Design the top end of a knee actuator, by which it hangs from the thigh's lever. Origin: the hanging pin's axis; down is along the drive screw.

- Pin: 10 mm, across the leg, between lever cheeks 32 apart. Two lined bushes, 12 mm outside and 12 long, have flanges 1 mm thick against the cheeks.
- Below: four 8 mm rods at 20 forward and back, 15 either side. Each has an M4 thread in its top end, at 44 down.
- The motor's encoder reaches up to 50 down.
- With the knee bent to its last stop, at 94.5°, a 34 mm shank tube stands in front. Its axis is 44.8 from the screw's line at 40 down and leans away below that.
- Load along the screw: 2 kN in use, 3.7 kN in an overrun, both ways.
- The actuator swings about 100° about the pin, up to that stop.
- Sweat; two a year.

An eye for the pin and a plate for the rods, in one piece, leave no joint to work loose under a load that reverses. It is milled from 7075-T6, tumbled and anodised.

The eye is 29.7 wide. With both bush flanges that leaves 0.15 mm to each cheek. Its outside radius is 11 round a 12 mm seat: 3,700 / (10 × 29.7) = 12 MPa beside the hole. The stem below is thinned to 15.7 × 22 to save weight, and bears 11 MPa.

The plate lies from 40 to 46 down, 4 mm above the encoder. Seats 2 mm deep underneath locate the rods, and M4 screws go in from above.

At the last stop the shank tube's surface comes within 28 mm of the screw's line, and the plate reaches 29. A scallop of radius 19 in its front edge leaves about 2 mm round the tube.

The part in FreeCAD (millimetres):

```python
"""Motor cap."""

import FreeCAD as App
import Part
from FreeCAD import Vector

BUSH_LEAD_IN = 1  # it takes the bend under a wrapped bush's flange
END_PLAY = 0.15  # beside each bush flange
CLEAR = {2.5: 2.9, 3: 3.4, 4: 4.5, 5: 5.5, 6: 6.6}
ARM_GAP = 32
BUSH_WALL = 1
PIN_D = 10
CAP_AT, CAP_T, CAP_D, EYE_R = 40, 6, 58, 11
EYE_W = ARM_GAP - 2 * (BUSH_WALL + END_PLAY)
SCALLOP_X, SCALLOP_R = 25.5, 19  # the cap passes the pylon in deep flexion
STEM, STEM_RELIEF = (-13, -36), 7  # the eye's stem is thinned on both sides
CAGE = [(x * 20, y * 15) for x in (-1, 1) for y in (-1, 1)]
ROD_D = 8
SEAT_DEPTH = 2
SEAT_PLAY = 0.1
SIDES = (-1, 1)


def eye_outline():
    y = -EYE_W / 2
    left, right = Vector(-EYE_R, y, 0), Vector(EYE_R, y, 0)
    low_left, low_right = Vector(-EYE_R, y, -CAP_AT), Vector(EYE_R, y, -CAP_AT)
    return Part.Face(Part.Wire([
        Part.Arc(right, Vector(0, y, EYE_R), left).toShape(),
        Part.LineSegment(left, low_left).toShape(),
        Part.LineSegment(low_left, low_right).toShape(),
        Part.LineSegment(low_right, right).toShape(),
    ]))


def cap_plate():
    z = -CAP_AT - CAP_T
    plate = Part.makeCylinder(CAP_D / 2 + 1, CAP_T, Vector(0, 0, z))
    plate = plate.common(Part.makeBox(CAP_D, 2 * CAP_D, CAP_T, Vector(-CAP_D / 2, -CAP_D, z)))
    return plate.cut(Part.makeCylinder(SCALLOP_R, CAP_T, Vector(SCALLOP_X + SCALLOP_R, 0, z)))


seat = PIN_D + 2 * BUSH_WALL
eye = eye_outline().extrude(Vector(0, EYE_W, 0))
cap = eye.fuse(cap_plate()).removeSplitter()

cuts = []
for x, y in CAGE:
    foot = Vector(x, y, -CAP_AT - CAP_T)
    cuts.append(Part.makeCylinder(CLEAR[4] / 2, CAP_T, foot))
    cuts.append(Part.makeCylinder((ROD_D + SEAT_PLAY) / 2, SEAT_DEPTH, foot))

cuts.append(Part.makeCylinder(seat / 2, EYE_W, Vector(0, -EYE_W / 2, 0), Vector(0, 1, 0)))
for s in SIDES:
    cuts.append(Part.makeCone(seat / 2 + BUSH_LEAD_IN, seat / 2, BUSH_LEAD_IN,
                              Vector(0, s * EYE_W / 2, 0), Vector(0, -s, 0)))
    y = -EYE_W / 2 if s < 0 else EYE_W / 2 - STEM_RELIEF
    cuts.append(Part.makeBox(3 * EYE_R, STEM_RELIEF, STEM[0] - STEM[1],
                             Vector(-1.5 * EYE_R, y, STEM[1])))

for tool in cuts:
    cap = cap.cut(tool)

result = cap.removeSplitter()
Part.show(result)
```
